This part closes the cable opening at the rear of a robot's cast base and carries the two sockets through which power and encoder cables enter; 300 are needed a year, for halls with dust and oil mist. Measured from the opening's centre, the opening is 180 wide and 94 high in a flat face of 236 by 153 mm, which has M6 threads at (±104, ±56) and (0, ±56). The sockets stand upright at x = ±42, each with a body of 33 by 78 mm that reaches 22 mm inward, and a 5 mm flange held by four M4 x 10 screws at ±16 and ±51.5 from its own centre.

The sockets' screws decide the thickness. They sit 51.5 mm above and below the middle, where the base's wall lies behind the plate, because the opening ends at 47. An M4 x 10 screw reaches 5 mm past the socket's flange, so the plate must be thicker than that. At 6.35 mm the screws get 5 mm of thread, 1.25 diameters, and end inside the plate without nuts.

It is laser cut from S235, tapped M4 and painted. One flat blank of 230 by 134 mm covers the opening by 25 mm at the sides and 20 at top and bottom, which leaves room for the six M6 clearance holes. The two cut-outs are 35 by 82 mm, 1 mm wider on each side than the sockets' bodies and 2 mm higher at each end.

The part in CadQuery (millimetres):

```python
"""Connector plate."""

import cadquery as cq

CLEARANCE = {3: 3.4, 4: 4.5, 5: 5.5, 6: 6.6, 8: 9, 10: 11, 12: 13.5, 16: 17.5, 20: 22}


def corners(x, y):
    return [(x, y), (-x, y), (-x, -y), (x, -y)]


PLATE_SCREWS = corners(104, 56) + [(0, 56), (0, -56)]
PLATE_T = 6.35
SOCKETS_AT, SOCKET_CUT, SOCKET_SCREWS = [(-42, 0), (42, 0)], (35, 82), corners(16, 51.5)  # two upright housings of size 16 B, power and encoders, with 27 between their levers
SOCKET_THREADS = [(u + x, v + y) for u, v in SOCKETS_AT for x, y in SOCKET_SCREWS]

socket_cuts = (
    cq.Workplane("XY")
    .pushPoints(SOCKETS_AT)
    .rect(*SOCKET_CUT)
    .extrude(PLATE_T)
    .edges("|Z")
    .fillet(3)
)

result = (
    cq.Workplane("XY")
    .rect(230, 134)
    .extrude(PLATE_T)
    .edges("|Z")
    .fillet(8)
    .cut(socket_cuts)
    .faces(">Z")
    .workplane(origin=(0, 0, PLATE_T))
    .pushPoints(PLATE_SCREWS)
    .hole(CLEARANCE[6])
    .faces(">Z")
    .workplane(origin=(0, 0, PLATE_T))
    .pushPoints(SOCKET_THREADS)
    .hole(4)
)
```
